A ship-launched underwater vehicle steers by swinging its thruster in a gimbal. Each gimbal axis turns on two short pins, four per vehicle and 24 a year.

Datum: the outer face of the moving aluminium part that holds the pin, z outward. That part has a reamed 10 mm hole at least 13 mm deep. The fixed part carries a polymer bush, 12 mm bore, from z = 0.3 to 12.3, and its outer face lies at z = 14.3. There an angle sensor covers one pin of each axis and reads a magnet, 6 mm across and 3 mm thick, which must face it from the pin's end. Nothing may stand above that face.

The axis swings ±15°. A knock on the thruster puts 1.3 kN across the bush. It all runs wet in seawater, and the part that holds the pin carries a zinc anode. The pins go in last, from outside, and must come out the same way for service.

Because it goes in from outside, the pin has its thin end inside: a 10.02 mm seat, 13 mm long, pressed into the 10 mm hole. The step up to the journal stops it at the right depth.

The journal is 11.95 mm, a running fit in the bush, and 13.8 mm long. It passes right through the bush and ends 0.5 mm below the outer face. In a knock the seat's section at the step carries 1.3 kN x 6.3 mm = 8.2 N m, or 83 MPa, against about 205 for 316. That steel is not magnetic, so it leaves the sensor's field alone. By itself it would pit in the bush's narrow wet gap; pressed into the aluminium, it shares the protection of the zinc anode.

The outer end has a 6.1 mm pocket for the magnet and, under it, an M4 thread for a puller. All four pins get both, so one turned part serves every place.

The press is only 0.02 mm, so that the pin comes out again. It grips the seat with about 70 MPa, and at a friction of 0.15 it takes 70 MPa x 393 mm² x 0.15 = 4.1 kN to draw it. An M4 screw bears 5.1 kN in class 8.8 and 8.5 kN in class 12.9; the puller needs one of class 12.9, which bears twice the pull. A press of 0.04 mm would take 8.2 kN, nearly all that even this screw bears. The lighter press still keeps the pin from turning in its hole: it holds 4.1 kN x 5 mm = 20.5 N m, and in a knock the bush, at a friction of 0.2, drags with 1.3 kN x 6 mm x 0.2 = 1.6 N m.

The model, in build123d:

```python
"""Pivot pin."""

from collections import namedtuple
from functools import cache
from build123d import *

PITCH = {3: 0.5, 4: 0.7, 5: 0.8, 6: 1, 8: 1.25, 10: 1.5, 12: 1.75, 12.7: 1.27, 16: 2, 20: 2.5}  # 12.7 is 1/2-20 UNF
TAP_DRILL = {3: 2.5, 4: 3.3, 5: 4.2, 6: 5, 8: 6.8, 10: 8.5, 12: 10.2, 12.7: 11.5, 16: 14, 20: 17.5}
LEAD_IN = 0.5


def cut(tool, places):
    add([(p if isinstance(p, Location) else Pos(*p)) * tool for p in places], mode=Mode.SUBTRACT)


def revolved(points):
    """A solid about z from (r, z) corners; a third number chamfers that corner."""
    spots = [Vector(p[0], 0, p[1]) for p in points]
    outline = []
    for k, p in enumerate(points):
        here, before, after = spots[k], spots[k - 1], spots[(k + 1) % len(points)]
        outline += [here + (n - here).normalized() * p[2] for n in (before, after)] if len(p) > 2 else [here]
    return Solid.revolve(Face(Wire.make_polygon(outline)), 360, Axis.Z)


def turn(*points):
    add(revolved(points))


Hole = namedtuple("Hole", "kind place d depth sink")
HOLE_TABLE = []


def hole(kind, places, d, depth, outline, sink=0):
    HOLE_TABLE.extend(Hole(kind, place, d, depth, sink) for place in places)
    cut(revolved([(0, 1), *outline, (0, outline[-1][1])]), places)


def drill(places, d, depth, kind="drill"):
    hole(kind, places, d, depth, [(d / 2, 1), (d / 2, -depth)])


def tap(places, d, depth):
    """A blind thread, with the tap drill's three pitches below it."""
    core, floor = TAP_DRILL[d] / 2, depth + 3 * PITCH[d]
    hole("tap", places, d, depth, [(d / 2, 1), (d / 2, -depth), (core, -depth), (core, -floor)])


def top(points, z=0):
    return [Pos(x, y, z) for x, y in points]


BUSH_BORE = 12
PIN_SEAT, PIN_SEAT_L, PIN_JOURNAL_L = 10, 13, 13.8
PIN_MAGNET = (6, 3)


@cache
def make_pivot_pin():
    """The shoulder lies on z = 0; the end below it is pressed in. The outer end can take the encoder's magnet, over a thread for a puller."""
    seat, journal = (PIN_SEAT + 0.02) / 2, (BUSH_BORE - 0.05) / 2  # a press that the M4 puller screw can draw
    with BuildPart() as pin:
        turn((0, -PIN_SEAT_L), (seat, -PIN_SEAT_L, LEAD_IN), (seat, 0), (journal, 0), (journal, PIN_JOURNAL_L, LEAD_IN), (0, PIN_JOURNAL_L))
        drill(top([(0, 0)], PIN_JOURNAL_L), PIN_MAGNET[0] + 0.1, PIN_MAGNET[1])
        tap(top([(0, 0)], PIN_JOURNAL_L - PIN_MAGNET[1]), 4, 8)
    return pin.part


result = make_pivot_pin()
```
